Two light sensors look forward from this upright part, which also keeps light from behind off them. Heights are from the top of a 3 mm base sheet and x from the centre line. The sensors are 5.1 mm across, sit at x = ±7 mm and 13 mm up, and each sends two 0.5 mm legs, 3.4 mm apart side by side, out to the rear. The base sheet has two tabs, 6 × 3 mm, at x = ±7 mm; the disc under it is 3 mm lower. A 3 mm thick fin meets the front on the centre line with a tab from 10 to 32 mm up, and a cable lug on that tab must pass through. Up to 51 mm of height is free. The cutter opens nothing narrower than 0.7 of the sheet's thickness. 100 a year.

I cut this from 3 mm plywood by laser. It is 30 mm wide and stands on the disc, 43 mm tall in all, with the top corners rounded to R6. That leaves almost 8 mm of wood above the fin's slot.

Two notches in the foot, 6.25 mm wide, fit over the tabs of the base. The fin's slot is 3.25 × 22.5 mm, so the plate can be pushed on from behind, over the cable lug.

Each sensor's pair of legs shares one slot, 6.5 × 2.2 mm. The legs need only 0.5 mm of height, but the cutter's limit in this sheet is 2.1 mm. Hot-melt glue, pressed 1.5 mm in from behind, holds the sensor.

The weak place is the 1.4 mm of wood between each sensor slot and the fin's slot. The fin's tab, once glued in, backs it up.

The part in build123d (millimetres):

```python
"""Back plate. y runs up from the head base; the plate stands behind it on the disc."""

from build123d import *

PLY = 3
PLAY = 0.25  # of a tab in its slot, taken up by the glue
SLOT = PLY + PLAY
HEAD_W, HEAD_H = 30, 40  # the height is above the head base
BACK_CORNER_R = 6
BASE_TAB_X, BASE_TAB_W = 7, 6
FIN_TAB_Z, FIN_TAB_H = 21, 22  # tab in the back plate
CELL_Z = 13
CELL_SLOT_X, CELL_SLOT_L, CELL_SLOT_R = 6.3, 6.5, 0.8
CELL_SLOT_W = 2.2

with BuildPart() as plate:
    with BuildSketch() as outline:
        with Locations((0, -PLY)):
            Rectangle(HEAD_W, HEAD_H + PLY, align=(Align.CENTER, Align.MIN))
        fillet(outline.vertices().group_by(Axis.Y)[-1], BACK_CORNER_R)
        with Locations((0, -PLY)), GridLocations(2 * BASE_TAB_X, 0, 2, 1):
            Rectangle(BASE_TAB_W + PLAY, SLOT, align=(Align.CENTER, Align.MIN), mode=Mode.SUBTRACT)
        with Locations((0, FIN_TAB_Z)):
            Rectangle(SLOT, FIN_TAB_H + 2 * PLAY, mode=Mode.SUBTRACT)
        with Locations((0, CELL_Z)), GridLocations(2 * CELL_SLOT_X, 0, 2, 1):  # for the cells' legs
            RectangleRounded(CELL_SLOT_L, CELL_SLOT_W, CELL_SLOT_R, mode=Mode.SUBTRACT)
    extrude(amount=PLY)

result = plate.part
```
